- Keeps rain out where an aluminium arm root leaves a drone's plastic hull.
- Datum: z outward along the arm's axis from the hull's outer face.
- Hull: wall 2.1 thick, hole 33 across, split through the arm's axis. From the split, where its outer face is at z = 0, the wall leans inward by 1.5° both upward and downward. The two halves close over the seal from below and above, and a sponge strip in the joint ends against it.
- Root: a seat 28.5 across from z = -5 to +3, with a wider rib behind it at z = -5.
- Fitting: from outside, by hand, over a 30 mm thread.
- Room outward: a locking collar begins at z = 17.
- No movement in use beyond vibration. Rain to IP43, sun, -10 to +50 °C.
- Quantity: 1,600 a year.

A grommet suits a hull that closes in halves: it goes on the root first and the shell then grips it. I press it in EPDM, which stands sun and rain and stretches over the thread. The bore is 28, so passing 30 mm strains it by 7 %, and on the 28.5 seat it stays tight.

The groove is 33.5 across for the 33 mm hole, which squeezes the rubber all round and also where the joint strip ends. It is 2.6 wide for the 2.1 wall, which leans back by another 0.46 at the height of the lip's edge, 17.75 from the axis. Behind it a lip of 35.5 keeps the seal in the hole, with a chamfered back; it ends at z = -4.1, clear of the rib. The lip is low enough to strip out of the mould.

Outside, a flange 44 across and 3.5 thick covers the hole and the split line. Its front edge is rounded to 2 mm.

The model, in FreeCAD:

```python
"""Root seal. A grommet round the arm's neck; z runs outward from the shell's face."""

import FreeCAD as App
import Part
from FreeCAD import Vector

ARM_HOLE_D = 33
SEAL_D, SEAL_T, SEAL_LIP_D, SEAL_LIP_T, SEAL_GROOVE, SEAL_GRIP = 44, 3.5, 35.5, 1.5, 2.6, 0.5
SEAL_SEAT_D = 28.5


def half_section(profile):
    """The face that turns into a round piece; profile: (place along the axis, diameter) all round it."""
    points = [Vector(d / 2, 0, a) for a, d in profile]
    return Part.Face(Part.makePolygon(points + points[:1]))


back, groove = -SEAL_GROOVE - SEAL_LIP_T, ARM_HOLE_D + SEAL_GRIP
section = half_section([
    (back, SEAL_SEAT_D - SEAL_GRIP),
    (back, groove),
    (back + 0.8, SEAL_LIP_D),
    (-SEAL_GROOVE, SEAL_LIP_D),
    (-SEAL_GROOVE, groove),
    (0, groove),
    (0, SEAL_D),
    (SEAL_T, SEAL_D),
    (SEAL_T, SEAL_SEAT_D - SEAL_GRIP),
])
seal = section.revolve(Vector(0, 0, 0), Vector(0, 0, 1), 360)
rim = [
    e for e in seal.Edges
    if isinstance(e.Curve, Part.Circle)
    and abs(e.Curve.Radius - SEAL_D / 2) < 1e-4
    and abs(e.Curve.Center.z - SEAL_T) < 1e-4
]
seal = seal.makeFillet(2, rim)

result = seal
Part.show(result)
```
